Inside a toy dog's plush tail sits a core that keeps the curl and follows a lever wagging 20 degrees each way, twice a second. The lever offers a socket of 5 x 3.6 mm at its mouth, 16.6 mm deep and narrowing evenly to 4.65 x 3.25 mm at its bottom; from its mouth the tail leaves at 50 degrees above level and curls through points (7.9, 7.5), (18.4, 19.5), (21.4, 33.5), (15.4, 46.5) and (5.4, 53.5), in mm aft and up. The padded sleeve round it narrows from 19 to 13 mm inside, children will bend and pull the tail, nothing sharp may come through the cloth, and 100,000 are wanted a year.

A grabbed tail should bend rather than load its lever, so the core is soft TPE. I draw it as a flat blade of constant 3.6 mm thickness, the socket's own width at its mouth, so the mould is a plain cavity parted at one face.

The blade is 6 mm wide along the curl, which leaves room for padding in the sleeve. It ends in an 8 mm disc, so the tip is blunt under the cloth.

At the root, a shoulder 8 mm wide rests on the lever's mouth and sets the depth. The tang below it is 5 mm wide and 12 mm long, with two pairs of barbs that stand out 0.3 mm on each side. At the tang's end the socket has narrowed to 4.75 x 3.35 mm, which squeezes the tang by 0.25 mm each way. The soft barbs squeeze in by hand and grip the socket, so no screw or glue is needed.

The part in build123d (millimetres):

```python
"""Tail core. A soft blade; its barbed tang is pressed into the lever.

X runs aft and Y up, in the whole toy's axes: the middle of the socket's mouth lies at (100.6, 85.5), and the blade's mid-thickness on Z = 0.
"""

import math
from build123d import *

TAIL = [(98, 66, 11), (101, 80, 11), (108.5, 93, 11), (119, 105, 10), (122, 119, 9), (116, 132, 8.5), (106, 139, 8)]  # x, height, radius
TAIL_PIVOT = (91, 74)
TAIL_LEAN = 50
TAIL_HUB = (8, 6.6, -3, 15)
TAIL_SOCKET = (5, 3.6, 12)
TAIL_CORE_WIDE = 6
TAIL_BARB = 0.3


def polar(at, r, angle):
    return at[0] + r * math.cos(math.radians(angle)), at[1] + r * math.sin(math.radians(angle))


wide, thick, long = TAIL_SOCKET
shoulder = polar(TAIL_PIVOT, TAIL_HUB[3], TAIL_LEAN)
with BuildPart() as core:
    with BuildSketch():
        with BuildLine():
            curl = Spline(polar(shoulder, 2, TAIL_LEAN), *[(x, high) for x, high, r in TAIL[2:]])
        trace(line_width=TAIL_CORE_WIDE)
        with Locations(curl @ 1):
            Circle(TAIL_CORE_WIDE / 2 + 1)
        with Locations(Pos(*shoulder) * Rot(0, 0, TAIL_LEAN - 90)):
            RectangleRounded(TAIL_HUB[0], 4, 1, align=(Align.CENTER, Align.MIN))
            Rectangle(wide, long, align=(Align.CENTER, Align.MAX))
            with Locations(*[(0, -k * long / 3) for k in (1, 2)]):
                Trapezoid(wide + 2 * TAIL_BARB, 2, 75, rotation=180)
    extrude(amount=thick / 2, both=True)

result = core.part
```
